We need a post that carries the load deck of an indoor robot above its base plate. Four go into each robot, so 1,200 a year, and one design should serve all four places.

Take the base plate's top as zero height and the midpoint between its two 6.6 mm holes, 17 mm apart across the robot, as centre. The underside of a cross beam lies 202.3 mm up, with two 8.5 mm holes on the same axes. The beam is a channel, open downward, 32.2 mm wide inside from front to back and centred on the holes; its sides hang 18 mm below the seat.

On the two rear posts an equipment shelf bolts to a flat face 14 mm from the hole line, with M4 screws 95.2 and 115.2 mm up.

Allow 300 N down on one post, and 50 N fore and aft at the top in hard braking. It stands indoors, in the dry.

The post has to stand inside the beam, carry 300 N and take screws at both ends where no spanner reaches. I fold it from 3.04 mm S235 as a channel 44 wide and 24 deep, which clears the beam's sides by 2 mm at the back and 6 at the front.

The flanges run the full height and bear directly on plate and beam, so under the deck's weight the end tabs only hold the screws. Each tab is 35 wide, folded in between the flanges, with the corners relieved by 8 mm for bending. At the fold it narrows to 31, because the web is flat for only 31.8 mm between the channel's bends. Two 8.7 mm holes in it take clinched M6 nuts, because 3.04 mm is too thin to tap.

As a plain cantilever, 50 N x 202 mm gives 10 N m, or about 12 MPa in the full channel above the bend reliefs. The foot sets the sheet: pushed toward the web, the flanges' front edges lift and the tab's fold takes the 10 N m alone. In 1.9 mm DC01, even a fold 35 wide (21 mm³) would see about 480 MPa, where that steel yields at 280 or less. In 31 x 3.04 mm (48 mm³) it is about 212 MPa, against a yield of 235 for S235. The web lies 14 mm from the screw line and has two 5.4 mm holes for clinched M4 nuts. All four posts get these holes, so there is one piece to stock.

The model, in CadQuery:

```python
"""Upright. A channel with a tab at each end; the origin lies between the lower screws."""

import cadquery as cq

T_PART = 1.9
T_DECK = 3.04  # S235, for the upright too
T_BASE = 4.76
CLINCH_HOLE = {3: 4.2, 4: 5.4, 5: 6.4, 6: 8.7}  # self-clinching nuts, wherever the sheet is thinner than the thread is wide
HEIGHT = 328
Z_DECK = HEIGHT - T_DECK
Z_BASE = 94
Z_FLOOR = Z_BASE + T_BASE
UPRIGHT_W, UPRIGHT_D, UPRIGHT_BACK, UPRIGHT_TAB, UPRIGHT_SCREWS, UPRIGHT_RELIEF = 44, 24, 14, 35, 17, 8
UPRIGHT_FOLD = 31  # the tabs' width at the fold, within the flat of the web
RAIL = (50, 488, 22)
Z_BEAM = Z_DECK - RAIL[2]
UPRIGHT_H = Z_BEAM - T_PART - Z_FLOOR
SHELF_SCREW_Z = (194, 214)


def block(width, depth, height, y, z, bends, r):
    """A block that stands on z with its back at y; its back edges along the bends' direction have the radius r."""
    return (
        cq.Workplane("XY", origin=(0, y, z))
        .box(width, depth, height, centered=(True, False, False))
        .edges(f"{bends} and <Y")
        .fillet(r)
    )


back, lip = -UPRIGHT_BACK, UPRIGHT_D - UPRIGHT_BACK
channel = block(UPRIGHT_W, UPRIGHT_D, UPRIGHT_H, back, 0, "|Z", 2 * T_DECK).cut(
    block(UPRIGHT_W - 2 * T_DECK, UPRIGHT_D, UPRIGHT_H, back + T_DECK, 0, "|Z", T_DECK)
)
tabs = block(UPRIGHT_FOLD, UPRIGHT_D, UPRIGHT_H, back, 0, "|X", 2 * T_DECK).cut(
    block(UPRIGHT_FOLD, UPRIGHT_D, UPRIGHT_H - 2 * T_DECK, back + T_DECK, T_DECK, "|X", T_DECK)
)
reliefs = (
    cq.Workplane("XY")
    .pushPoints([(0, back, 0), (0, back, UPRIGHT_H)])
    .box(UPRIGHT_W, 2 * UPRIGHT_RELIEF, 2 * UPRIGHT_RELIEF)
)
# past the fold the tabs widen, to leave sheet round the nuts
tab_depth = UPRIGHT_D - UPRIGHT_RELIEF
wide_tabs = (
    cq.Workplane("XY")
    .pushPoints([(0, lip - tab_depth / 2, z) for z in (T_DECK / 2, UPRIGHT_H - T_DECK / 2)])
    .box(UPRIGHT_TAB, tab_depth, T_DECK)
)

upright = (
    channel  # the flanges stand on the base and carry the beam
    .cut(reliefs)
    .union(tabs)
    .union(wide_tabs)
    .copyWorkplane(cq.Workplane("XY", origin=(0, 0, UPRIGHT_H)))
    .rarray(UPRIGHT_SCREWS, 1, 2, 1)
    .hole(CLINCH_HOLE[6])
    .copyWorkplane(cq.Workplane("XZ", origin=(0, back, 0)))
    .pushPoints([(0, z - Z_FLOOR) for z in SHELF_SCREW_Z])
    .hole(CLINCH_HOLE[4])
)

result = upright
```
